This part closes the inboard end of a drone's removable wing panel and holds the electrical plug that mates as the wing slides on.

- Datum: main spar axis line x 0, x aft, z up from the chord line.
- Aerofoil at the root: nose x -168, tail x 185, thickness 48 mm, camber 7 mm at 40% of chord. The skins butt against the part's outboard face.
- A metal fitting, glued to that face, has a round hub of 39 mm at (0, 7) that comes through.
- A 28 mm tube slides through at (-115, 4.5) and must not touch.
- Round plug, 27.9 mm, at (40, 6.5), glued in.
- A latch block 22 mm wide sits at x 66, with its top at z 19, glued to the outboard face. Its latch is all that locks the wing to the pod.
- The metal fitting takes the wing loads; the part takes the plug's mating force, about 80 N, and the latch's pull.
- Gap from the skins to the pod side: 4.2 mm. Rain reaches it.
- Two per aircraft, 200 a year.

A flat closing plate with accurate holes is a laser job. Plywood 4 mm thick glues well to skins, metal and plug, and is painted against rain. With its 0.1 mm glue line to the skins it takes up 4.1 mm of the 4.2 mm gap. The last 0.1 mm, less the paint, stays free of glue, so that the wing can come off.

The outline is the full aerofoil, not the inside of the skins, so the plate covers their cut edges and gives them a face to bond to.

The hub hole is 39.2 mm, a 0.1 mm glue line all round. It leaves less than 3 mm of wood above and below. That is acceptable only because the metal fitting is glued behind it and carries the load. The hole for the sliding tube is 29 mm, 0.5 mm clear all round. The plug's hole is 28 mm, and 6.4 mm of wood remains between it and the hub. A notch 22 mm wide is open to the top above z 19, so the latch can reach across onto its block.

The latch's pull enters the plate at that block, aft of the metal fitting, which ends at x 21. There only the 4 mm plywood, its glue to the skins' 1 mm edges and the light foam behind carry it on, and no sum here covers them. Before the first flight, one finished panel must be pulled outboard against the shut latch with 250 N, about the weight of the whole 25.6 kg aircraft.

CAD program (build123d, mm):

```python
"""Root rib."""

import math
from bisect import bisect
from build123d import *

BOND = 0.1  # glue line on cut and printed faces
PLY = 4
ROOT_Y = 160
JOINT_Y = 760
WING_TE = 185
INNER_WING = [(ROOT_Y, -168, WING_TE, 48, 7), (JOINT_Y, -115, WING_TE, 43, 7)]
TE_HALF = 1.2  # half the thickness of a trailing edge
SWEPT, NOSE_GAIN = 1.8, 0.25  # a swept skin shows so many walls thick in a section at most, and gathers at the nose
MAIN_SPAR = (0, 7, 35, 2.3)
INCIDENCE_TUBE = (-115, 4.5, 28, 1.5)
FITTING_HUB_D = 39
CABLE_X = 40
CABLE_Z = 6.5
ROOT_PLUG_D = 28
LATCH = (20, 64, 7)
LATCH_X = 66
LATCH_Z = 19
CUT, KEEP = Mode.SUBTRACT, Mode.INTERSECT


def row_at(rows, s):
    """The row at station s, on the straight line between its neighbours."""
    k = min(max(bisect([r[0] for r in rows], s), 1), len(rows) - 1)
    a, b = rows[k - 1], rows[k]
    return tuple(u + (v - u) * (s - a[0]) / (b[0] - a[0]) for u, v in zip(a, b))


def foil_point(row, u, side):
    """Chord position and height of a four-digit aerofoil with its greatest camber at 40%."""
    _, le, te, thick, camber = row
    half = 5 * thick * (0.2969 * math.sqrt(u) - 0.126 * u - 0.3516 * u**2 + 0.2843 * u**3 - 0.1036 * u**4) + TE_HALF * u
    return le + (te - le) * u, half + side * camber * (1 - ((u - 0.4) / (0.4 if u < 0.4 else 0.6)) ** 2)


def foil_line(row, side, wall=0, near=None):
    """The upper (1) or lower (-1) line of a section; wall draws it in, by more where the rows near it lean."""
    points = []
    for k in range(17):
        u = (1 - math.cos(math.pi * k / 32)) * (1 - wall / (row[2] - row[1]))
        (x, h), (x2, h2) = foil_point(row, u, side), foil_point(row, u + 1e-6, side)
        slope = math.atan2(h2 - h, x2 - x) if k else math.pi / 2
        deep = wall * (1 + NOSE_GAIN * math.sin(slope) ** 2)
        if near:
            (xa, ha), (xb, hb) = (foil_point(r, u, side) for r in near)
            deep *= min(math.hypot(1, ((xb - xa) * math.sin(slope) - (hb - ha) * math.cos(slope)) / (near[1][0] - near[0][0])), SWEPT)
        x, h = x + deep * math.sin(slope), h - deep * math.cos(slope)
        points.append((max(x, points[-1][0] + 0.1 * k) if k else x, row[0], side * max(h, min(0.15 * k, 0.3))))
    return points


def foil_wire(row, wall=0, near=None):
    upper, lower = (foil_line(row, side, wall, near) for side in (1, -1))
    return Wire([Edge.make_spline(upper[::-1] + lower[1:], parameters=list(range(33))), Edge.make_line(lower[-1], upper[-1])])


FAR = 3000


def chordwise(y):
    """Sketched in x and z at this y; its normal is -y."""
    return Plane.XZ.offset(-y)


def foil_face(rows, y, wall):
    return chordwise(y).to_local_coords(Face(foil_wire(row_at(rows, y), wall, (row_at(rows, y - 1), row_at(rows, y + 1)))))


def rib(outline, y, thick, holes, ends=(-FAR, FAR), notch=None):
    """A flat rib from y outward; holes as (x, z, diameter)."""
    with BuildPart() as part:
        with BuildSketch(chordwise(y + thick)):
            add(outline)
            with Locations((sum(ends) / 2, 0)):
                Rectangle(ends[1] - ends[0], FAR, mode=KEEP)
            for x, z, d in holes:
                with Locations((x, z)):
                    Circle(d / 2, mode=CUT)
            if notch:
                with Locations(notch[0]):
                    Rectangle(notch[1], 30, align=(Align.CENTER, Align.MIN), mode=CUT)
        extrude(amount=thick)
    return part.part


def seat(spar, play=0.2):
    return spar[0], spar[1], spar[2] + play


FITTING_HUB = (*MAIN_SPAR[:2], FITTING_HUB_D)

holes = [seat(FITTING_HUB), seat(INCIDENCE_TUBE, 1), (CABLE_X, CABLE_Z, ROOT_PLUG_D)]

result = rib(foil_face(INNER_WING, ROOT_Y + PLY / 2, 0), ROOT_Y + BOND, PLY, holes, notch=((LATCH_X, LATCH_Z), LATCH[0] + 2))
```
